Four plastic hoses of 6 mm rise from the nozzles of a filling machine in front of its head and turn back over the top at about 45°, and a support is needed that keeps them side by side and clear of the head. It stands on the head's flat top, 95 mm wide, where two M4 screws 43 mm to each side of the centre hold it. The head's front cover rises 2 mm above this top, and its front face is 28.5 mm ahead of the screws. The nozzles move 78 mm up and down, so the hoses have to slide through a cable tie 2.5 mm wide and 1 thick whose bulky lock must not touch them; the pull is a few newtons, drips fall on it, and one goes on each of 150 machines a year.

Only a few newtons act here, so the hoses' path sets the shape: an arch from one screw to the other, with its crown 36.5 mm above the head. I mill it from 12 mm flat bar in 6061. The whole outline is cut in one setting, and drips don't rust it.

The front edge of the crown is bevelled 4 mm at 45°. The hoses lie flat on that face and slide along it, where a square corner would scrape and kink them.

The crown's height keeps them clear of the head. The cover's upper front edge lies 32.5 mm below the middle of the bevel and 24.5 mm ahead of it. With a crown 8 mm lower, at 28.5 mm, both would be 24.5 mm, and hoses at 45° would have no gap there and rub on the edge. The 8 mm lift a straight hose 8 x cos 45° = 5.7 mm off it, and leave room for its bend down to the nozzles.

Four hoses side by side are 24 mm wide. Two 3.2 mm holes, 25.6 mm apart and square to the bevel, lead the tie round them. Its lock hangs under the arch, where 29.5 mm are free, and the tie is left loose.

The feet are 4.5 mm thick with 4.5 mm holes, and the crown is 7 mm thick.

The part in CadQuery (millimetres):

```python
"""Hose bridge. The hoses pass over its bevelled arch; two holes take their tie.

x runs across the head from its centre, y up from its flat top, z forward from the line of the two screws.
"""

import cadquery as cq

CLEAR = {3: 3.4, 4: 4.5, 5: 5.5, 6: 6.6}
Z_WIDTH = 95
Z_PORTS = [(s * 43, h) for s in (-1, 1) for h in (4.5, 37.5)]
HAT_H, HAT_T, HAT_FOOT = 36.5, 12, 4.5  # high enough for the hoses to clear the front edge of the head's cover
SADDLE = 4
EYE_X = 12.8
EYE_D = 3.2
SADDLE_FRAME = cq.Plane(origin=(0, HAT_H - SADDLE / 2, (HAT_T - SADDLE) / 2), xDir=(1, 0, 0), normal=(0, 1, 1))


def symmetric(half):
    """An outline from its half at positive x."""
    return [*half, *[(-x, y) for x, y in reversed(half)]]


out = Z_WIDTH / 2
half = [(15, HAT_H - 7), (25, 0), (out, 0), (out, HAT_FOOT), (30, HAT_FOOT), (20.5, HAT_H)]
arch = (
    cq.Workplane("XY")
    .polyline(symmetric(half))
    .close()
    .extrude(HAT_T / 2, both=True)
    .edges("|Z")
    .edges(cq.selectors.BoxSelector((-31, HAT_FOOT - 1, -1), (31, HAT_H - 6, 1)))
    .fillet(5.5)
    .edges("|Z and >Y")
    .fillet(2)
)

bevel = (
    cq.Workplane("YZ")
    .polyline([(HAT_H - SADDLE, HAT_T / 2), (HAT_H, HAT_T / 2), (HAT_H, HAT_T / 2 - SADDLE)])
    .close()
    .extrude(out, both=True)
)
arch = arch.cut(bevel)

eyes = cq.Workplane(SADDLE_FRAME).pushPoints([(-EYE_X, 0), (EYE_X, 0)]).circle(EYE_D / 2).extrude(-HAT_T)
screws = (
    cq.Workplane("ZX", origin=(0, HAT_FOOT, 0))
    .pushPoints([(0, x) for x, _ in Z_PORTS[1::2]])
    .circle(CLEAR[4] / 2)
    .extrude(-HAT_FOOT)
)

result = arch.cut(eyes).cut(screws)
```
